A diaphragm air pump in a pipette controller needs a cover that closes its valve flaps, takes two hoses and supports one side of the pump. Datum: centre of the cover's underside; x, y in mm, height away from the pump.
- Below it: a chamber plate of 26 x 22 with 2.5 screw holes at 21 x 17 for tapping screws of 2.2, and a rubber flap sheet, an oval of 23 x 19, that the cover presses flat.
- Flaps: 3.6 across, at y 2. The inlet flap, x −3.5, closes against the cover. The outlet flap, x 3.5, swings 20° up into it, which lifts its tip by 1.2.
- Hoses: 3 bore, running to +y from y 11, at x −3.5 and 3.5, height 2.
- Rubber bushes: 2.9 bore, 3.4 long, at (−10, −2.5) and (10, −2.5), seated at height 2.
- Housing wall at height 6.1.
- At least 10 mL/s, up to 30 kPa. Yearly need: 20,000.

Inlet and outlet take the same hose but need different holes below. Where the inlet flap closes, the hole is 2.2 mm, so the 3.6 mm flap has a seat of 0.7 mm all round. Where the outlet flap opens, the space is 5.4 mm wide and 3 mm high, and the flap swings freely.

The base is a flat plate of 26 x 22 x 2 mm. At 30 kPa the air lifts it with at most 360 mm² x 0.03 N/mm² = 10.8 N, or 2.7 N at each of the four screws. Flatness matters more than strength, since the plate presses the flap sheet. That is the reason for PBT-GF30, injection moulded.

Two pipes lie half sunk in the plate, because the hoses come in level with its upper face. Their bores run straight from the nipples' tips, where they are 1.6 mm, to the flap spaces, where draft leaves about 1.35 mm, so one side pin in the mould makes each. The barbs are 3.6 mm across and stretch the 3 mm hoses by a fifth.

Two 3 mm pins on top press into the rubber bushes.

The part in build123d (millimetres):

```python
"""Port cover. The centre of its underside lies at x 0, y 0, z 7.4."""

import math
from build123d import *

UP = (Align.CENTER, Align.CENTER, Align.MIN)
DOWN = (Align.CENTER, Align.CENTER, Align.MAX)
CUT = Mode.SUBTRACT
DRAFT = 0.6  # degrees, on the air bores
SLOPE = math.tan(math.radians(DRAFT))
CLEAR = 2.5
PIN_D = 3
NIPPLE_Z, NIPPLE_L, NIPPLE_TIP, NIPPLE_BORE, PIPE_R = 9.4, 5, 2.8, 1.6, 1.8
PUMP_BARB = (3.2, 3.6)
PORT_SIDE = 3.5
HEAD_L = 26
HEAD_W = 22
PLATE_TOP = 7.4
HEAD_SCREWS = (21, 17)
COVER_PINS = [(-10, -2.5), (10, -2.5)]
FLAP_Y = 2
FLAP_SEAT = 1.1
FLAP_ROOM = 2.7


def peg(d, start, end, slope=SLOPE):
    """A round pin along z that narrows from start to end; a negative slope widens it."""
    length = abs(end - start)
    return Solid.make_cone(d / 2, d / 2 - slope * length, length, Plane((0, 0, start), z_dir=(0, 0, end - start)))


def turned(*points):
    """A body of revolution about z, from (radius, z) corners."""
    with BuildPart() as body:
        with BuildSketch(Plane.XZ):
            Polygon(*points, align=None)
        revolve(axis=Axis.Z)
    return body.part


def nipple(shank, crest):
    """It points along z."""
    neck = NIPPLE_L - 1.8
    return turned((0, -0.5), (shank / 2, -0.5), (shank / 2, neck), (crest / 2, neck), (NIPPLE_TIP / 2, NIPPLE_L), (0, NIPPLE_L))


def air_way(depth):
    """A nipple's bore, down to a depth behind its root."""
    return peg(NIPPLE_BORE, NIPPLE_L, -depth)


def hose_ends(y, x=0):
    """Two nipples side by side on an edge at y, pointing away from the piece."""
    return [Pos(x + side, y, NIPPLE_Z) * Rot(-math.copysign(90, y), 0, 0) for side in (-PORT_SIDE, PORT_SIDE)]


with BuildPart() as cover:
    with BuildSketch(Plane.XY.offset(PLATE_TOP)):
        RectangleRounded(HEAD_L, HEAD_W, 2.5)
        with GridLocations(*HEAD_SCREWS, 2, 2):
            Circle(CLEAR / 2, mode=CUT)
    extrude(amount=NIPPLE_Z - PLATE_TOP)
    with Locations((0, 0, NIPPLE_Z)), Locations(*COVER_PINS):
        Cylinder(PIN_D / 2, 3, align=UP)
    for end, room in zip(hose_ends(HEAD_W / 2), (FLAP_SEAT, FLAP_ROOM)):  # inlet, outlet
        with Locations(end):
            add(nipple(*PUMP_BARB))
            Cylinder(PIPE_R, HEAD_W / 2 - FLAP_Y, align=DOWN)
        with Locations((end.position.X, FLAP_Y, PLATE_TOP)):
            Cylinder(room + 1.1, NIPPLE_Z + PIPE_R - PLATE_TOP, align=UP)
            Cylinder(room, NIPPLE_Z + 1 - PLATE_TOP, align=UP, mode=CUT)
        add(end * air_way(HEAD_W / 2 - FLAP_Y), mode=CUT)

result = cover.part
```
